A bottle packing machine has a welded frame of square tube. One front corner post needs a cover that hides the tube and closes the joints to the panels beside it.

Heights are from the floor, widths from the post's outer vertical edge.
- The post is 80 x 80 with 4 mm walls and stands between a base beam (120 to 200) and a top beam (1,695 to 1,775). All their front faces are flush.
- The base beam runs on past the post on the side face, so nothing can lie over that face below 200.
- Cover the front from 120 to 1,775, and the side as far down as the beam allows.
- Neighbouring panels begin 93 from the edge on the front and 71 on the side, and are 1.5 thick. The one on the side is only a header, from 1,695 to 1,775; below it the side is open.
- It carries no load but knocks, and comes off with hand tools.
- Indoor use, wiped clean. 40 a year.

The cover has to wrap two faces of a post, so it is one angle of 1.5 mm DC01 sheet, laser-cut, folded once and powder-coated white. That matches the thickness of the panels beside it. The legs reach 92 on the front and 70 on the side, which leaves a 1 mm joint to each neighbour. Below the side header, though, a leg of 70 would leave the last 10 mm of the post's side face bare. So the side leg reaches 80 up to a height of 1,694, 1 mm under the header, and steps back to 70 beside it.

It is 1,655 long, the full height from 120 to 1,775. Over the lowest 82 mm the side leg and the bend are cut away, so the sheet clears the top of the passing base beam by 2 mm while the front leg runs on down over it.

Six 4.5 mm holes take M4 screws, which can be tapped straight into the 4 mm tube walls. Four are in the front leg: one at each beam and two on the post. Two hold the side leg. The holes lie 62 and 45 from the corner, on the flat of the tube.

Nothing else holds the cover. The holes are in the front leg at heights of 147.5, 662.5, 1,232.5 and 1,747.5, in the side leg at 662.5 and 1,232.5.

The model, in CadQuery:

```python
"""Front deck corner cover, drawn upside down: +Z points to the floor, and z = 0 is at mid-height, 947.5 above it.
The post's outer edge is x = y = 0; x runs along the front, y along the side."""

import cadquery as cq

TUBE = 80
BASE_Z, RING_Z = 120, 1695
BASE_TOP, RING_TOP = BASE_Z + TUBE, RING_Z + TUBE
SKIN, SEAM = 1.5, 1
CORNER_FACE, CORNER_SIDE, CORNER_Z = 92, 70, BASE_Z
CORNER_SCREWS_IN = (62, 45)  # from the corner, on the front and on the side
FRONT_SCREWS_Z, SIDE_SCREWS_Z = (-800, -285, 285, 800), (-285, 285)  # from mid-height
SCREW_HOLE = 4.5  # for an M4 screw


def block(x0, x1, y0, y1, z0, z1):
    return cq.Workplane("XY").box(x1 - x0, y1 - y0, z1 - z0, centered=False).translate((x0, y0, z0))


def corner_cover():
    """An angle over a corner post, notched over the base beam at its upper end."""
    h = (RING_TOP - CORNER_Z) / 2
    angle = (
        cq.Workplane("XY")
        .polyline([
            (-SKIN, CORNER_SIDE), (-SKIN, -SKIN), (CORNER_FACE, -SKIN),
            (CORNER_FACE, 0), (0, 0), (0, CORNER_SIDE),
        ])
        .close()
        .extrude(h, both=True)
        .edges(cq.selectors.NearestToPointSelector((0, 0, 0)))
        .fillet(SKIN)
        .edges(cq.selectors.NearestToPointSelector((-SKIN, -SKIN, 0)))
        .fillet(2 * SKIN)
    )
    return angle.cut(block(-SKIN, 2 * SKIN, -SKIN, CORNER_SIDE, h - BASE_TOP + CORNER_Z - 2, h))


def make_front_deck_corner_cover():
    middle = (CORNER_Z + RING_TOP) / 2
    # Below the side header the leg hides the post's whole side face
    cover = corner_cover().union(
        block(-SKIN, 0, CORNER_SIDE, TUBE, middle - RING_Z + SEAM, middle - BASE_TOP - 2)
    )
    front_holes = (
        cq.Workplane("XZ")
        .pushPoints([(CORNER_SCREWS_IN[0], z) for z in FRONT_SCREWS_Z])
        .circle(SCREW_HOLE / 2)
        .extrude(SKIN)
    )
    side_holes = (
        cq.Workplane("YZ")
        .pushPoints([(CORNER_SCREWS_IN[1], z) for z in SIDE_SCREWS_Z])
        .circle(SCREW_HOLE / 2)
        .extrude(-SKIN)
    )
    return cover.cut(front_holes).cut(side_holes)


result = make_front_deck_corner_cover()
```
